A pivot for a tilting head that also lets the motor's leads out. Datum: the housing's side face, outward positive, on the pivot's axis.

- A slit clamp with a 48 H7 bore grips it from 1 to 21 mm. It must turn there by hand when slack and keep the housing off the clamp.
- The housing offers a 22 mm bore through a 27 mm wall, and four M5 screws from inside on a 34 mm circle, standing 13 mm out of the face.
- Four leads in braid, 4.8 mm across, arrive crosswise at -6.5 through an 8 mm hole. Their inner bend radius is 3.5 mm or more.
- They end at a receptacle on the outer face: body 13.4 mm, four M2 screws on a 15 mm square. It must draw out 35 mm for soldering, so slack has to be stowed.
- The leads must not reach the coupling behind the wall.
- Its share of the tilting moment is 21 N m.
- 400 a year.

The slack needs room, so the pivot is hollow. I turn it from 6061-T6 and hard anodise it, because it slides in its clamp. Turned to 47.94 mm, it keeps 0.035 mm of play after coating. A 51 mm collar, 0.9 mm thick, holds the housing away from the clamp.

The spigot gets the same coating, so I turn it to 21.955 mm, which leaves 0.02 mm of play in its 22 mm bore after coating. Turned to 21.98 mm, it would grow to 22.005 mm, 0.005 mm over the bore, and not go in.

The bore starts with a 14 mm mouth, 8 mm long, which centres the receptacle. Behind it the bore slopes out to an 18 mm chamber, where the loop of leads folds up. The chamber ends blind inside the 27 mm spigot, so no lead gets through to the coupling. The price is a spigot wall of 2 mm, but the spigot only locates.

The screws carry the moment: four at 5 kN, with friction 0.15 on a 17 mm radius, hold 51 N m against 21. Their threads are 15 mm deep and stay 5.5 mm outside the chamber.

The cross hole is 10 mm, wider than the housing's 8, so no step catches the braid.

CAD program (build123d, mm):

```python
"""Front trunnion."""

from math import cos, radians, sin, sqrt
from build123d import *

PITCH = {2: 0.4, 3: 0.5, 4: 0.7, 5: 0.8, 6: 1, 8: 1.25}
EDGE = 0.5  # the usual chamfer
BRACKET_T = 20
BRACKET_Y = 66
HOUSING_L = 110
TRUNNION_D, TRUNNION_PLAY = 48, 0.06  # as turned; hard anodising takes up 0.025
COLLAR_D, COLLAR_T = 51, 0.9  # keeps the housing off the brackets
SPIGOT_D = 22
FRONT_SPIGOT = 27
TRUNNION_CIRCLE = 34
FRONT_TAP = 15
WIRE_BORE, WIRE_DEPTH = 14, 42  # blind, so that the leads stay out of the coupling's room
MOUTH_L, FUNNEL_L, CHAMBER_D = 8, 3, 18  # the bore's mouth centres the receptacle; behind it, it widens for the leads' service loop
CROSS_HOLE = 10
WIRE_Y = -48.5
SOCKET_HOLES = 15
SOCKET_TAP = 5
SPIGOT_PLAY = 0.045  # as turned; hard anodising takes up 0.025 here too
ON_Z = (Align.CENTER, Align.CENTER, Align.MIN)
FLIP = Rot(180, 0, 0)
TRUNNION_L = BRACKET_Y + BRACKET_T / 2 - HOUSING_L / 2


def polar(r, angle, centre=(0, 0)):
    return centre[0] + r * cos(radians(angle)), centre[1] + r * sin(radians(angle))


def ring(circle, n, start=0):
    return [polar(circle / 2, start + 360 * k / n) for k in range(n)]


def square(pitch):
    return ring(pitch * sqrt(2), 4, 45)


def turned(profile):
    """A solid of revolution about z, from its (radius, z) corners."""
    with BuildPart() as part:
        with BuildSketch(Plane.XZ):
            Polygon(*profile, align=None)
        revolve(axis=Axis.Z)
    return part.part


def drilled(d, depth):
    """A blind hole down from z = 0, ending in the point of its drill."""
    return turned([(0, 0), (d / 2, 0), (d / 2, -depth), (0, -depth - 0.3 * d)])


def tap_drill(d, depth):
    """Size and full depth of the drill for a blind thread."""
    return round(d - PITCH[d], 1), depth + 3 * PITCH[d]


def tapped(d, depth):
    return turned([(0, 0), (d / 2, 0), (d / 2, -depth), (0, -depth)]) + drilled(*tap_drill(d, depth))


def trunnion_profile(spigot):
    """z = 0 lies on the housing."""
    r, s = (TRUNNION_D - TRUNNION_PLAY) / 2, (SPIGOT_D - SPIGOT_PLAY) / 2
    return [(s - EDGE, -spigot), (s, EDGE - spigot), (s, 0), (COLLAR_D / 2, 0), (COLLAR_D / 2, COLLAR_T), (r, COLLAR_T),
            (r, TRUNNION_L - EDGE), (r - EDGE, TRUNNION_L)]


def chamber_profile():
    """Inward from the mouth of the front trunnion's bore."""
    top, floor = TRUNNION_L - MOUTH_L, TRUNNION_L - WIRE_DEPTH
    return [(WIRE_BORE / 2, top), (CHAMBER_D / 2, top - FUNNEL_L), (CHAMBER_D / 2, floor), (WIRE_BORE / 2, floor)]


with BuildPart() as trunnion:
    add(turned([(0, -FRONT_SPIGOT), *trunnion_profile(FRONT_SPIGOT), (0, TRUNNION_L)]))
    with Locations((0, 0, TRUNNION_L)):
        add(drilled(WIRE_BORE, WIRE_DEPTH), mode=Mode.SUBTRACT)
    add(turned(chamber_profile()), mode=Mode.SUBTRACT)
    with Locations(Location((0, 0, -HOUSING_L / 2 - WIRE_Y), (90, 0, 0))):
        Cylinder(CROSS_HOLE / 2, SPIGOT_D, align=ON_Z, mode=Mode.SUBTRACT)
    with Locations(FLIP), Locations(*ring(TRUNNION_CIRCLE, 4, 45)):
        add(tapped(5, FRONT_TAP), mode=Mode.SUBTRACT)
    with Locations((0, 0, TRUNNION_L)), Locations(*square(SOCKET_HOLES)):
        add(tapped(2, SOCKET_TAP), mode=Mode.SUBTRACT)

result = trunnion.part
```
